Lay out the blank of a controller board for a small walking robot: outline, fixings and connector holes. The circuit follows separately. Thirty a year. Datum: middle of the robot's body, x right as seen from the front, y rearward.

The board hangs under the tail on 2.2 mm screws at (±17.5, 56) and (±17.5, 66). The body above it ends at y 88.5, and plugs and switch must be reached from above. A servo case fills x ±10 up to y 60 at the board's height, and the battery's lead comes down at x -12, beside it. Bolts on the rear legs sweep inward to x ±35 and back to y 93. The legs' uprights stay 55 mm or more from (±25, 82.5). The rear legs' arms pass 12.5 mm above the board and reach back to y 106 at x 57.

Connectors: two three-way servo sockets and three programming pins, all at 2.54 mm pitch; a battery socket, two pins at 2.5 mm; a slide switch, three pins at 4.7 mm. Tied servo leads must not reach each other's socket. Two flat leads, up to 4 mm wide, are tied to the board. Plugs are pushed with 20 N.

The board is 1.6 mm FR4, 56 mm wide, which leaves 7 mm to the leg bolts. It runs from y 52, ahead of the front screws, to 110, so a strip 21.5 mm deep lies open behind the body for plugs and switch. A 20 N push at y 105 bends it at the rear screws, where the holes leave 45 mm of width, to 20 x 39/(45 x 1.6²/6) = 41 N/mm², little for FR4.

A notch 27 wide and 10 deep clears the servo case and passes the battery's lead.

To keep the servo plugs apart, a tab 10 mm wide runs out to x 60 along the rear edge. One socket is at x -2.5 and the other at 57. The outer one must be angled, with its mouth inward, so that its plug lies along the tab: standing, it would be 16.5 mm high, and the leg's arm passes at 12.5. The plug is then pushed along the tab, but even 20 N straight down on the socket bends the tab's root, 29 mm inboard, to only 20 x 29/(10 x 1.6²/6) = 136 N/mm², about a third of FR4's strength. The tab starts at y 100, 7 mm behind the bolts' sweep, and its far corner is 44.5 mm from the hip, inside the uprights' 55.

Screw holes are 2.5 mm, pin holes 1 mm and the switch's 1.6 mm, for its flat pins. Two pairs of 3 mm holes, 6.5 mm apart, take a tie round each lead. All outline corners are rounded to 1 mm.

CAD program (FreeCAD, mm):

```python
"""Board. Its parts stand on top"""

import FreeCAD as App
import Part
from FreeCAD import Vector

PLAY = 0.1  # slack in a flat lead's width
INCH = 25.4
LUG_ACROSS = 10
BOARD_W, BOARD_T, BOARD_R = 56, 1.6, 1
BOARD_FRONT, BOARD_REAR = 52, 110
NOTCH_W, NOTCH_L = 27, 10  # round the lift servo and the pack's lead
TAB_END, TAB_W = 60, 10
TAB_Y = BOARD_REAR - TAB_W / 2
BOARD_BLOCK_X = 17.5
BOARD_BLOCK_Y = 61
BOARD_HOLES = [(i * BOARD_BLOCK_X, BOARD_BLOCK_Y + j * LUG_ACROSS / 2) for i in (-1, 1) for j in (-1, 1)]
BOARD_HOLE = 2.5
SWITCH_X, SWITCH_Y = -22, 100
SWITCH_PITCH = 4.7
SWITCH_HOLE = 1.6
PIN_PITCH = INCH / 10
PIN_HOLE = 1
SWING_HEADER_X, LIFT_HEADER_X = -2.5, 57  # both on the tab's centre line
PROGRAM_X, PROGRAM_Y = 8, 102.5  # three male pins for the controller's serial adapter, which point out over the rear edge
XH_X = -12.5
XH_Y = 104.5
XH_PITCH = 2.5
CORE_PITCH = 1.3
STRAP_W = 2.5
LEAD_W = 3 * CORE_PITCH + PLAY  # of a flat lead
LIFT_TIE_X, LIFT_TIE_Y = 21, 103.5  # holds the lift servo's lead down on the board, away from the leg
SUPPLY_TIE_X, SUPPLY_TIE_Y = -9, 66.5  # holds the pack's lead up under the board, away from the moving parts below
STRAP_HOLE, STRAP_SPAN = 3, LEAD_W + STRAP_W
STRAP_HOLES = [place for s in (-1, 1) for place in ((LIFT_TIE_X, LIFT_TIE_Y + s * STRAP_SPAN / 2), (SUPPLY_TIE_X + s * STRAP_SPAN / 2, SUPPLY_TIE_Y))]

outline = [
    (-BOARD_W / 2, BOARD_FRONT),
    (-NOTCH_W / 2, BOARD_FRONT),
    (-NOTCH_W / 2, BOARD_FRONT + NOTCH_L),
    (NOTCH_W / 2, BOARD_FRONT + NOTCH_L),
    (NOTCH_W / 2, BOARD_FRONT),
    (BOARD_W / 2, BOARD_FRONT),
    (BOARD_W / 2, BOARD_REAR - TAB_W),
    (TAB_END, BOARD_REAR - TAB_W),
    (TAB_END, BOARD_REAR),
    (-BOARD_W / 2, BOARD_REAR),
]
wire = Part.makePolygon([Vector(x, y, 0) for x, y in outline + outline[:1]])
board = Part.Face(wire).extrude(Vector(0, 0, BOARD_T))
board = board.makeFillet(BOARD_R, [e for e in board.Edges if e.BoundBox.ZLength > BOARD_T / 2])

pins = []
for i in (-1, 0, 1):
    pins.append((SWING_HEADER_X + i * PIN_PITCH, TAB_Y))
    pins.append((PROGRAM_X + i * PIN_PITCH, PROGRAM_Y))
    pins.append((LIFT_HEADER_X, TAB_Y + i * PIN_PITCH))
for i in (-1, 1):
    pins.append((XH_X + i * XH_PITCH / 2, XH_Y))
switch_holes = [(SWITCH_X, SWITCH_Y + i * SWITCH_PITCH) for i in (-1, 0, 1)]

holes = []
for places, d in ((BOARD_HOLES, BOARD_HOLE), (STRAP_HOLES, STRAP_HOLE), (pins, PIN_HOLE), (switch_holes, SWITCH_HOLE)):
    for x, y in places:
        holes.append(Part.makeCylinder(d / 2, BOARD_T + 2, Vector(x, y, -1)))
board = board.cut(holes)

result = board
Part.show(result)
```
